- What it does: keeps sand and fingers off the free-running pivot on one side of a robot arm's elbow.
- Datum: the elbow's axis, where it leaves the outer face of the arm's side plate.
- The side plate is flat aluminium, 4 mm thick, with an end rounded to 42 mm radius about the axis. It has two M3 threaded holes, 35 mm from the axis on either side, on a line across the arm.
- A pivot end, 20 mm across with a rubber plug in it, stands 4 mm proud of the plate on the axis. It turns against the plate and must not be touched.
- The next cover along the arm ends in a hollow of 42.5 mm radius about the same axis.
- Load: knocks against rocks and panels.
- It must come off with a hex key.
- Quantity: one a year.

A round, hollow cap covers the pivot and follows the plate's own end. One a year, with deep screw wells inside a thin shell, suits PA12 powder printing; the open base lets the powder out.

The outside is 84 mm across, flush with the plate's rounded end and 0.5 mm clear of the neighbouring cover. Wall and top are 2 mm thick, and a 7 mm round at the top edge lets the cap slide off an obstacle. It is 48 mm high.

Two 12 mm bosses stand over the threaded holes and merge with the wall, so they leave the middle free for the turning pivot. Each has a 6.4 mm well from the top down to a seat 8.6 mm above the plate. An M3 × 12 cap screw then reaches 3.4 mm into the 4 mm plate without coming through. The short seat also means that the screw doesn't clamp the full height of the nylon.

The bosses go up to 47 mm above the plate, 1 mm into the top, whose underside lies at 46 mm. If they ended at 45 mm, a 1 mm slit would open each well into the hollow and let sand in to the pivot. At 47 mm their outer edges would stand 2.4 mm out of the round at the top edge, so the round is cut after them and trims them to the cap's outside.

The model, in build123d:

```python
"""White elbow cap."""

from build123d import *

ELBOW_R = 42
CAP_SCREWS = [(0, -35), (0, 35)]
COVER_SEAT = 8.6
CLEAR = {3: 3.4, 4: 4.5, 5: 5.5, 6: 6.6}
Z = Vector(0, 0, 1)
ON = (Align.CENTER, Align.CENTER, Align.MIN)
UNDER = (Align.CENTER, Align.CENTER, Align.MAX)
CUT = Mode.SUBTRACT


def level(spots, z):
    return [(s[0], s[1], z) for s in spots]


def facing(point, way):
    return Plane(origin=point, z_dir=way).location


def holes(points, way, d, depth):
    """Holes that enter at the points; way points out of the material."""
    with Locations(*[facing(p, way) for p in points]):
        Cylinder(d / 2, depth, align=UNDER, mode=CUT)


def bosses(points, way, d, height):
    with Locations(*[facing(p, way) for p in points]):
        Cylinder(d / 2, height, align=ON)


def outline(points):
    return Face(Wire.make_polygon([(*p, 0) for p in points])) if signed_area(points) > 0 else outline(points[::-1])


def signed_area(points):
    return sum(a[0] * b[1] - b[0] * a[1] for a, b in zip(points, points[1:] + points[:1])) / 2


def turned(profile, mode=Mode.ADD):
    """Revolves a profile (r, z) about z."""
    revolve(Plane.XZ * outline(list(profile)), axis=Axis.Z, mode=mode)


high = 48

with BuildPart() as cap:
    Cylinder(ELBOW_R, high, align=ON)
    turned([(0, 0), (ELBOW_R - 2, 0), (ELBOW_R - 2, high - 7), (ELBOW_R - 7, high - 2), (0, high - 2)], CUT)
    bosses(level(CAP_SCREWS, 0), Z, 12, high - 1)  # into the top, so that the wells stay shut off from the hollow
    fillet(cap.edges().group_by(Axis.Z)[-1], 7)  # after the bosses, so that it trims them too
    holes(level(CAP_SCREWS, 0), -Z, CLEAR[3], COVER_SEAT)
    holes(level(CAP_SCREWS, high), Z, 6.4, high - COVER_SEAT)

result = cap.part
```
